This part joins a palletizing robot's wrist gearbox to its tool. Heights are measured from the gearbox's output face, which looks down.

Above:
- The output is 146 mm across, with eight M10 threads on a 125 circle. It is hollow, and grease can leave through it; the plant must be able to drain that grease here.
- The gearbox's fixed case starts 6 mm up and is up to 190 mm across. The wrist's underside lies 70 mm up, with a 6 mm gauge hole at radius 103 for setting the axis to zero. At zero this hole stands 160 degrees from the tool face's pin hole, anticlockwise from above.

Below, no more than 30 mm down, is the tool face to ISO 9409-1-160-6-M10: six M10 on a 160 circle, a 100 mm recess and a 10 mm pin hole.

It carries 160 kg, and 1.5 kN m of peak torque about its axis. Carton dust falls on it all day. 150 a year.

Everything but the holes is round, so it is turned from C45 bar, which also gives the tool's threads good steel.

The base is 25 mm thick. Eight M10 screws fix it to the output, their heads in pockets 11 mm deep in the tool face. At peak torque each passes on 1500/0.0625/8 = 3 kN, which friction under a tight screw bears.

A 6 mm web closes the middle, and an O-ring in the upper face seals round the output. The eight screws stand inside this ring, so they go in with sealant on the thread and under the head; without it grease would creep out past them. The web's upper side is a sump 50 mm across, from which a radial drilling leads to a drain plug in the rim.

A skirt with 10 mm walls rises round the case, 3 mm clear of it, and ends 3 mm under the wrist. It keeps falling dust away from the output's seal. Its rim has a reamed 6 mm hole, which lines up with the wrist's at zero.

The part in FreeCAD (millimetres):

```python
"""Tool flange. Z points up from the tool face on z = 0; the gearbox's output face lies on z = 25."""

import math
import FreeCAD as App
import Part
from FreeCAD import Vector

PITCH = {8: 1.25, 10: 1.5}  # ISO 261 coarse
CLEAR = {10: 11}  # ISO 273 medium
LEAD = 0.8  # lead-in chamfer of seats and shaft ends
RING_DEPTH = 0.8  # of an O-ring's groove, in cords
POINT = 0.6  # a drill's point is 0.6 of its radius long

UP = App.Rotation()
DOWN = App.Rotation(Vector(1, 0, 0), 180)
INWARD = App.Rotation(Vector(0, 1, 0), 90)  # along +x


def polar(radius, angle, centre=(0, 0)):
    return (centre[0] + radius * math.cos(math.radians(angle)), centre[1] + radius * math.sin(math.radians(angle)))


def circle_of(count, diameter, start=0):
    return [polar(diameter / 2, start + 360 * k / count) for k in range(count)]


WRIST_GAUGE_D = 6
WRIST_CARRIER_D = 146
WRIST_CARRIER_BOLTS = circle_of(8, 125, 22.5)
FLANGE_RING = (138, 2)
DRAIN_D = 6.5

FLANGE_T = 25
WRIST_GAUGE = [polar(103, 160)]
TOOL_SCREWS, TOOL_DOWEL, TOOL_RECESS = circle_of(6, 160, 30), [(80, 0)], 100
FLANGE_D, FLANGE_H, FLANGE_SUMP_D = 216, 92, 50


def spun(points):
    """A solid of revolution about Z from (radius, z) corners."""
    corners = [Vector(r, 0, z) for r, z in points]
    profile = Part.Face(Part.makePolygon(corners + corners[:1]))
    return profile.revolve(Vector(0, 0, 0), Vector(0, 0, 1), 360)


def tap_drill(d):
    return round(d - PITCH[d], 1)


# The cutters work along +z from the face on z = 0.
def drill(d, depth):
    r = d / 2
    return spun([(0, -1), (r, -1), (r, depth + 1), (0, depth + 1 + POINT * r)])


def tap(d, depth):
    r, core, floor = d / 2, tap_drill(d) / 2, depth + 2 * PITCH[d]
    return spun([(0, -1), (r, -1), (r, depth), (core, depth), (core, floor), (0, floor + POINT * core)])


def cone(d):
    """A countersink in the mouth of a thread."""
    return spun([(0, -1), (1.13 * d + 1, -1), (0, 1.13 * d)])


def placed(cutter, spots, z=0, rotation=UP):
    return [cutter.transformed(App.Placement(Vector(x, y, z), rotation).toMatrix()) for x, y in spots]


outside = [
    (100 - LEAD, 0), (100, LEAD), (100, 8),
    (FLANGE_D / 2 - LEAD, 8), (FLANGE_D / 2, 8 + LEAD),
    (FLANGE_D / 2, FLANGE_H - LEAD), (FLANGE_D / 2 - LEAD, FLANGE_H),
]
bore = [
    (TOOL_RECESS / 2 + LEAD, 0), (TOOL_RECESS / 2, LEAD), (TOOL_RECESS / 2, 8),
    (0, 8), (0, 14),
    (FLANGE_SUMP_D / 2, 14), (FLANGE_SUMP_D / 2, FLANGE_T - LEAD), (FLANGE_SUMP_D / 2 + LEAD, FLANGE_T),
    (WRIST_CARRIER_D / 2, FLANGE_T), (WRIST_CARRIER_D / 2, FLANGE_T + 4 - LEAD), (WRIST_CARRIER_D / 2 + LEAD, FLANGE_T + 4),
    (98, FLANGE_T + 4), (98, FLANGE_H - LEAD), (98 + LEAD, FLANGE_H),
]
piece = spun(outside + bore[::-1])

# Tool face
tools = placed(tap(10, 18), TOOL_SCREWS)
tools += placed(drill(10, 12), TOOL_DOWEL)
tools += placed(Part.makeCylinder(17.5 / 2, 11 + 0.2, Vector(0, 0, -0.2)), WRIST_CARRIER_BOLTS)
tools += placed(drill(CLEAR[10], FLANGE_T - 11), WRIST_CARRIER_BOLTS, 11)

# The groove of an O-ring (bore, cord) in a face: it squeezes the cord by a fifth.
ring_r, ring_depth, ring_width = FLANGE_RING[0] / 2, RING_DEPTH * FLANGE_RING[1], FLANGE_RING[1] + 1
tools.append(spun([
    (ring_r, FLANGE_T - ring_depth), (ring_r + ring_width, FLANGE_T - ring_depth),
    (ring_r + ring_width, FLANGE_T + 0.2), (ring_r, FLANGE_T + 0.2),
]))
tools += placed(drill(WRIST_GAUGE_D, 10), WRIST_GAUGE, FLANGE_H, DOWN)

# Drain
on_flange_drain = [(-FLANGE_D / 2, 0)]
for cutter in (drill(DRAIN_D, (FLANGE_D - FLANGE_SUMP_D) / 2), tap(8, 19), cone(8)):
    tools += placed(cutter, on_flange_drain, 18.5, INWARD)

for tool in tools:
    piece = piece.cut(tool)

result = piece.removeSplitter()
Part.show(result)
```
